A 200 V servo motor on a linear axis needs a closed, earthed cover between its earthed aluminium motor housing and an acetal rear cap, 60 a year, in a dusty hall. Heights count from the beam and lengths from the housing's shoulder: housing and cap are 65 mm wide and reach up to 78 mm, the cap from 7 mm and the housing from the beam, with a top that falls 3 mm towards the flanks, and each has a spigot 8 mm long that reaches 30.7 mm to one side of the middle, 30.3 mm to the other, and from 8.8 to 75.8 mm high. Each spigot has M3 threads halfway along it, two underneath at 10 mm either side of the middle and one in the wider flank at 50 mm height; the motor's plugs end at 96 mm, and their leads need 10 mm to turn.

The cover is one section from end to end, so I have it extruded as a hollow profile in aluminium 6063, saw it to length and drill it in a jig. Folded sheet would leave a seam to close against dust.

Outside it is flush with the cap, 65 x 71 mm. A 1.8 mm wall puts the inside at 8.8 mm height and 30.7 mm from the middle, so the underside and one flank lie flat against the spigots. These are the walls that are screwed. The other two keep 0.4 mm of play, which takes up the tolerance of the extrusion and lets the cover slide on.

The length is 114 mm. The cap's spigot then ends at 106 mm and leaves 10 mm behind the plugs for the leads to turn. Three 3.4 mm holes at each end, 4 mm from the edge, meet the threads. The cover is anodised, which insulates it, and the cap is plastic, so only the three screws at the housing can carry the earth bond. Each needs a toothed lock washer under its head, which cuts through the anodising, and a thread in the housing that is free of it.

CAD program (CadQuery, mm):

```python
"""X motor cover."""

import cadquery as cq

SPIGOT_L = 8
HOOD_SCREW = 10
COVER_T = 1.8
LID_W = 34
CLEARANCE = {3: 3.4}

width = 65
hood, hood_bottom, hood_top, hood_crown = 114, 7, 78, 3
hood_screw_z = 50


def mirrored(half):
    return half + [(-p[0], *p[1:]) for p in reversed(half)]


def hood_section(inset=0, corner=3):
    """Outline of the motor cover, or a line that lies inset within it."""
    half, bottom, top, slant = width / 2 - inset, hood_bottom + inset, hood_top - inset, corner - 0.6 * inset
    return mirrored([(half - slant, bottom, 3 - inset), (half, bottom + slant, 3 - inset), (half, top - hood_crown, 5 - inset), (LID_W / 2 + 2, top, 20 - inset)])


def hood_block(corners):
    """Extrudes corners (y, z, radius) over the length of the motor cover."""
    block = cq.Workplane("YZ").polyline([c[:2] for c in corners]).close().extrude(hood)
    for y, z, radius in corners:
        block = block.edges(cq.selectors.NearestToPointSelector((hood / 2, y, z))).fillet(radius)
    return block


# Places of the three screws at each end of the motor cover
ends = (SPIGOT_L / 2, hood - SPIGOT_L / 2)
under = (
    cq.Workplane("XY", origin=(0, 0, hood_bottom))
    .pushPoints([(x, side * HOOD_SCREW) for x in ends for side in (-1, 1)])
    .circle(CLEARANCE[3] / 2)
    .extrude(COVER_T)
)
flank = (
    cq.Workplane("XZ", origin=(0, width / 2, 0))
    .pushPoints([(x, hood_screw_z) for x in ends])
    .circle(CLEARANCE[3] / 2)
    .extrude(COVER_T)
)

cover = hood_block(hood_section()).cut(hood_block(hood_section(COVER_T))).cut(under).cut(flank)

result = cover
```
